The cabin of our survey boat needs its port wall. It holds up the roof, keeps spray off the electronics and carries the screws that tie the cabin to the deck.

Datum: x from the bow, y out from the centre plane, z from the ground, in mm. The roof is 2 mm 5052 sheet and must join this part in a closed seam. Its underside is at z 416, and its tail curves down with an inner radius of 133 about x 1,275, z 283. The wall's outer face is at y 190, turning 5° inward ahead of x 615 with a 600 radius.

The deck's upturned lip, with foam on it, is at y 186 and has M4 threads at x 780 and 1,162, z 278. The deck's underside is at z 264 and rises 4.5° ahead of x 610. A plastic front window is bonded to the inner face between x 258 and 285. A side lamp with a 9.6 stud sits at x 1,150, z 338. Outdoors, 60 a year.

The closed seam calls for welding to the roof, and that settles material and thickness: the same 2 mm 5052, so both edges of the seam melt alike. The blank is laser-cut, bent gently to the 5° taper and powder-coated with the roof.

The wall's outer face is flush with the roof's edge. Its top stops at z 415.9, and its aft corner has a 132.9 mm radius, so it fits inside the rolled tail with 0.1 mm to spare and the seam runs along an outside corner that can be dressed.

The inner face is at y 188. That leaves 2 mm to the deck's lip for the squeezed foam. The bottom edge follows the deck's underside, level aft and rising forward, so water runs off below the seal.

The sheet begins at x 258, giving the front window a 27 mm wide bond. Three holes remain: two of 4.5 mm for the deck screws and one of 10 mm for the lamp. The outline's cut edges are broken by 0.25 mm for the paint; the holes' edges stay square.

CAD program (CadQuery, mm):

```python
"""Port side. Port is toward -y here, so the wall's outer face is at y = -190."""

import math
import cadquery as cq

FLOOR_Z = 264
BEND_X = 610
RISE = 4.5
CABIN_X, CABIN_HALF, ROOF_Z, SKIN = (213, 1410), 190, 418, 2
KNUCKLE_X = 615
KNUCKLE_R = 600
TAPER = 5
TAIL_R = 135
WALL_X = 258
BOND = 0.1
EDGE_BREAK = 0.25  # on the sheet's outline; the holes stay square
SIDE_SCREW_X, SIDE_SCREW_Z = (780, 1162), 278
SIDE_LAMP, SIDE_LAMP_D = (1150, 338), 10  # the side lamp's x and z, and its hole
CLEAR = {3: 3.4, 4: 4.5, 5: 5.5, 8: 9}


def cabin_half(x):
    return CABIN_HALF - max(KNUCKLE_X - x, 0) * math.tan(math.radians(TAPER))


def side_strip(t):
    """The plan of a sheet that follows the cabin's port side, with its outer face on the wall's."""
    taper, x0, x1 = math.radians(TAPER), CABIN_X[0], CABIN_X[1] + 10
    cx, cy = KNUCKLE_X + KNUCKLE_R * math.tan(taper / 2), KNUCKLE_R - CABIN_HALF

    def bend(r, angle):
        return (cx - r * math.sin(angle), cy - r * math.cos(angle))

    outer, inner = KNUCKLE_R, KNUCKLE_R - t
    return (
        cq.Workplane("XY")
        .moveTo(x0, -cabin_half(x0))
        .lineTo(*bend(outer, taper))
        .threePointArc(bend(outer, taper / 2), bend(outer, 0))
        .lineTo(x1, -CABIN_HALF)
        .lineTo(x1, -CABIN_HALF + t)
        .lineTo(*bend(inner, 0))
        .threePointArc(bend(inner, taper / 2), bend(inner, taper))
        .lineTo(x0, -cabin_half(x0) + t / math.cos(taper))
        .close()
    )


def sill(x):
    return FLOOR_Z + max(BEND_X - x, 0) * math.tan(math.radians(RISE))


top, aft = ROOF_Z - SKIN - BOND, CABIN_X[1] - SKIN - BOND

outline = (
    cq.Workplane("XZ")
    .polyline([(WALL_X, sill(WALL_X)), (BEND_X, FLOOR_Z), (aft, FLOOR_Z), (aft, top), (WALL_X, top)])
    .close()
    .extrude(2 * CABIN_HALF)
    .edges(">X and >Z")
    .fillet(TAIL_R - SKIN - BOND)
)

holes = (
    cq.Workplane("XZ")
    .pushPoints([(x, SIDE_SCREW_Z) for x in SIDE_SCREW_X])
    .circle(CLEAR[4] / 2)
    .extrude(2 * CABIN_HALF)
    .pushPoints([SIDE_LAMP])
    .circle(SIDE_LAMP_D / 2)
    .extrude(2 * CABIN_HALF)
)

# the outline's edges: neither those across the thickness nor the bend lines
result = (
    side_strip(SKIN)
    .extrude(ROOF_Z)
    .intersect(outline)
    .edges("(<X or >X or (not |Z)) and (not |Y)")
    .chamfer(EDGE_BREAK)
    .cut(holes)
)
```
